A washing robot drags its hose by a boom that turns freely on a swivel. This part carries the swivel above the battery.

Datum: the swivel's axis, at the level of the part's underside; x points to the robot's middle.
- Swivel: a 30 mm threaded neck comes up from below, with a 41 mm shoulder underneath and a 5 mm nut on top. The neck is 12 mm long.
- Two posts, 12.7 mm across and tapped M5, end at height 0, at x 37, y ±111. A 3 mm brace lies on top of the part there.
- A leg 180 mm wide has two M5 screws at x −118, y ±78. Its seat is 25 mm lower and slopes down by 16 degrees, away from the middle.
- A water valve hangs beside the swivel. Its coil and lead housing stand up past the part, to height 26, within x −34 to 15 and y 110 to 142.
- Load: 52 N m from the boom, in any direction.
- Outdoors, in constant spray. 100 a year.

The boom's moment sets the thickness. With the boom pointing sideways, each side of the swivel takes 26 N m. Counting only the flat strip, 81 mm deep less the 30.3 mm hole, 6.35 mm sheet sees 26,000 / (50.7 × 6.35² / 6) = 76 MPa. In 3 mm sheet the same sum gives over 300 MPa, beyond the yield of 5052-H32.

That alloy bends well, so the part is laser-cut with one bend of 16 degrees, at 7 mm inside radius for this thickness, and powder-coated. The slope lies flat on the leg and needs no wedge or second bracket.

The deck is 200 mm wide at the bend and narrows to the leg's 180 mm. Only two lugs, 28 mm wide, reach out to the posts, and the rest of the width there is cut away. The swivel's hole has 0.3 mm of play, since the nut clamps the joint.

The part in FreeCAD (millimetres):

```python
"""Rear deck.

Here y is up and z runs across the robot. The brief's datum lies at x -95, y 280.65, z 0, and the brief's y is -z.
"""

import math
import FreeCAD as App
import Part
from FreeCAD import Vector

DECK_BEND_R = 7
CLEAR = {5: 5.5}
LEG_W = 180
DECK_Z, DECK_SCREW_Y = 287, 78
edge, bend, slope, length, screws = -44, -125, 16, 118, 92  # inner edge, bend, slope, length of and screws on the slope
DECK_T = 6.35  # the rear deck bears the boom's moment
BRACE_X, BRACE_Y, BRACE_W = -58, 111, 28
SWIVEL_X = -95
NECK_D = 30
BOTH = (-1, 1)


def polar(r, angle):
    return Vector(r * math.cos(math.radians(angle)), r * math.sin(math.radians(angle)), 0)


def bent_section(z):
    """Bent sheet seen along its bends."""
    inner, outer = DECK_BEND_R, DECK_BEND_R + DECK_T
    setback = (DECK_BEND_R + DECK_T / 2) * math.tan(math.radians(slope / 2))
    centre = Vector(bend + setback, DECK_Z - outer, z)
    top = [centre + polar(outer, 90 + a) for a in (0, slope / 2, slope)]
    bottom = [centre + polar(inner, 90 + a) for a in (slope, slope / 2, 0)]
    edge_top = Vector(edge, DECK_Z, z)
    edge_bottom = Vector(edge, DECK_Z - DECK_T, z)
    end_top = deck_slope.multVec(Vector(-length, -z, DECK_T / 2))
    end_bottom = deck_slope.multVec(Vector(-length, -z, -DECK_T / 2))
    return Part.Face(Part.Wire([
        Part.makeLine(bottom[2], edge_bottom),
        Part.makeLine(edge_bottom, edge_top),
        Part.makeLine(edge_top, top[0]),
        Part.Arc(*top).toShape(),
        Part.makeLine(top[2], end_top),
        Part.makeLine(end_top, end_bottom),
        Part.makeLine(end_bottom, bottom[0]),
        Part.Arc(*bottom).toShape(),
    ]))


# Middle of the deck's sloping part, from the bend; its y is the brief's
deck_slope = App.Placement(
    Vector(bend, DECK_Z - DECK_T / 2, 0),
    App.Rotation(Vector(0, 0, 1), slope) * App.Rotation(Vector(1, 0, 0), -90),
)
waist = 100
half = BRACE_Y + BRACE_W / 2
depth = 2 * DECK_T

deck = bent_section(-half).extrude(Vector(0, 0, 2 * half))

# the slope narrows to the leg's width
for s in BOTH:
    start, end = Vector(-16, s * waist, -depth), Vector(-length, s * LEG_W / 2, -depth)
    chord = end - start
    sagitta = Vector(chord.y, -chord.x, 0).normalize() * (s * (waist - LEG_W / 2) / 5)
    outline = Part.makePolygon([
        end,
        Vector(-length, s * (half + 8), -depth),
        Vector(8, s * (half + 8), -depth),
        Vector(8, s * waist, -depth),
        start,
    ])
    arc = Part.Arc(start, (start + end) * 0.5 + sagitta, end).toShape()
    side = Part.Face(Part.Wire(outline.Edges + [arc])).extrude(Vector(0, 0, 2 * depth))
    deck = deck.cut(side.transformed(deck_slope.toMatrix()))
deck = deck.removeSplitter()

down = Vector(0, -1, 0)
cuts = [Part.makeCylinder(NECK_D / 2 + 0.15, depth, Vector(SWIVEL_X, DECK_Z, 0), down)]
for s in BOTH:
    cuts.append(Part.makeCylinder(CLEAR[5] / 2, depth, Vector(BRACE_X, DECK_Z, s * BRACE_Y), down))

    # leaves a lug for each post
    window = Part.makeBox(80, depth, 40, Vector(edge - BRACE_W - 80, DECK_Z - depth, s * (waist + 20) - 20))
    cuts.append(window.makeFillet(8, [e for e in window.Edges if e.BoundBox.YLength > 1]))

    screw = Part.makeCylinder(CLEAR[5] / 2, depth, Vector(-screws, s * DECK_SCREW_Y, DECK_T / 2 - depth))
    cuts.append(screw.transformed(deck_slope.toMatrix()))

result = deck.cut(cuts).removeSplitter()
Part.show(result)
```
